A glass vessel hangs by its flange in this piece, on top of a four-post stand. The datum is the centre of the underside; +y is the back.

- Glass: flange 162 mm across, neck 146 mm, flange underside at z 8. It rests on a plastic seat 164 mm outside, 146.6 mm inside, 3 mm thick.
- Posts at x ±102, y ±56: pegs 7.9 mm across, 7.5 mm long, with a groove 7 mm across centred at z 4.3.
- Three M6 lid screws on an 88 mm radius at 90°, 210° and 330°. Their shoulders stop at z 10. Each pulls up with about 520 N when finger-tight: 271 N from 0.5 bar in the vessel and about 250 N from the lid's O-ring, squeezed 20%. With the shoulders seated the O-ring is squeezed 25%, and the pull is about 640 N.
- Two handles with M4 tapped feet at x ±107, y ±40, 60 N each.
- Side modules rise to z 8 within x 93 to 117, y ±31, on both sides.
- 1.2 kg at most.
- Steam at 121 °C.
- 200 a year.

Lid screws and glass fix the levels: top face at 10 mm, seat floor at 5 mm. So I take 10 mm 304 plate, laser-cut the outline and mill a recess 164.5 mm across and 5 mm deep. A 149 mm bore clears the glass neck and leaves a ledge under the flange.

A closed ring would weigh about 1.4 kg. Opening the front brings it to about 1.0 kg, at the price of a flange that is unsupported there. The two front lid screws stay beside the opening.

Notches at the sides, cut in to x = 89 mm and 64 mm wide, let the modules rise past the plate. Ears of 9 mm radius hold blind 8 mm holes for the pegs, each with an M4 set screw from outside. The M6 threads run through the full thickness. Handle screws are countersunk from below.

The part in OpenSCAD (millimetres):

```openscad
// Support ring. A horseshoe, open to the front, that carries the glass by its flange.

$fn = 96;
eps = 0.01;

EAR_R = 9;
POST_X = 102;
POST_Y = 56;
PEG_SCREW_Z = 4.3;
RING_T = 10;
RING_R = 108;
RING_X = 113;
RING_WAIST = [89, 32];
RING_MOUTH = [[60, -34], [72, -70], [86, -70]];
RING_BORE = 149;
PEG_HOLE_D = 8;
PEG_HOLE_L = 8;
SEAT_D = 164.5;
SEAT_L = 5;
HANDLE_X = 107;
HANDLE_Y = 40;
HANDLE_TAP = 4;
HANDLE_CLEAR = 4.5;
CORNERS = [[1, 1], [-1, 1], [-1, -1], [1, -1]];
POSTS = [for (c = CORNERS) [c.x * POST_X, c.y * POST_Y]];
HANDLE_FEET = [for (c = CORNERS) [c.x * HANDLE_X, c.y * HANDLE_Y]];
SUNK_HEAD = 2.24;  // ISO 10642 head, in diameters
CLAMP_R = 88;
CLAMP_ANGLES = [90, 210, 330];
CLAMP_D = 6;
GRUB = 4;

function polar(r, angle) = [r * cos(angle), r * sin(angle)];

// The angle at which a straight edge touches both the ear round a post and a circle about the axis.
function blend(r) = atan2(POST_Y, POST_X) + acos((r - EAR_R) / norm([POST_X, POST_Y]));

function arc(centre, r, from, to) =
    let (n = ceil(abs(to - from) / 2))
    [for (i = [0 : n]) centre + polar(r, from + (to - from) * i / n)];

// The arc that rounds corner b on the way from a to c.
function fillet(a, b, c, r) =
    let (
        p = (b - a) / norm(b - a),
        q = (c - b) / norm(c - b),
        turn = atan2(cross(p, q), p * q),
        centre = b + (q - p) / norm(q - p) * r / cos(turn / 2),
        from = atan2(p.y, p.x) - 90 * sign(turn)
    )
    arc(centre, r, from, from + turn);

// The rounded inner corners of a path, without its two ends.
function fillet_corners(path, r) =
    [for (i = [1 : len(path) - 2]) each fillet(path[i - 1], path[i], path[i + 1], r)];

module ring_outline() {
    front = arc([POST_X, -POST_Y], EAR_R, -74, 0);
    back = arc([POST_X, POST_Y], EAR_R, 0, blend(RING_R));
    x = RING_WAIST.x;
    y = RING_WAIST.y;
    half = concat(
        [[0, RING_MOUTH[0].y], RING_MOUTH[0]],
        fillet_corners(concat(RING_MOUTH, [front[0]]), 3),
        front,
        fillet_corners([front[len(front) - 1], [RING_X, -y], [x, -y],
                        [x, y], [RING_X, y], back[0]], 3),
        back,
        arc([0, 0], RING_R, blend(RING_R), 90)
    );
    difference() {
        union() {
            polygon(half);
            mirror([1, 0]) polygon(half);
        }
        circle(d = RING_BORE, $fn = 360);
    }
}

module countersunk_hole(d, head_d) {
    translate([0, 0, -eps]) {
        cylinder(d = d, h = RING_T + 2 * eps);
        cylinder(r1 = head_d / 2 + eps, r2 = 0, h = head_d / 2 + eps);
    }
}

difference() {
    linear_extrude(RING_T) ring_outline();

    translate([0, 0, RING_T - SEAT_L])
        cylinder(d = SEAT_D, h = SEAT_L + eps, $fn = 360);

    for (a = CLAMP_ANGLES)
        translate(concat(polar(CLAMP_R, a), [-eps]))
            cylinder(d = CLAMP_D, h = RING_T + 2 * eps);

    for (k = [0 : 3])
        translate(POSTS[k]) {
            translate([0, 0, -eps])
                cylinder(d = PEG_HOLE_D, h = PEG_HOLE_L + eps);
            translate([0, 0, PEG_SCREW_Z])
                rotate([0, 90, 45 + 90 * k])
                    cylinder(d = GRUB, h = EAR_R + 1);
        }

    for (p = HANDLE_FEET)
        translate(p) countersunk_hole(HANDLE_CLEAR, SUNK_HEAD * HANDLE_TAP);
}
```
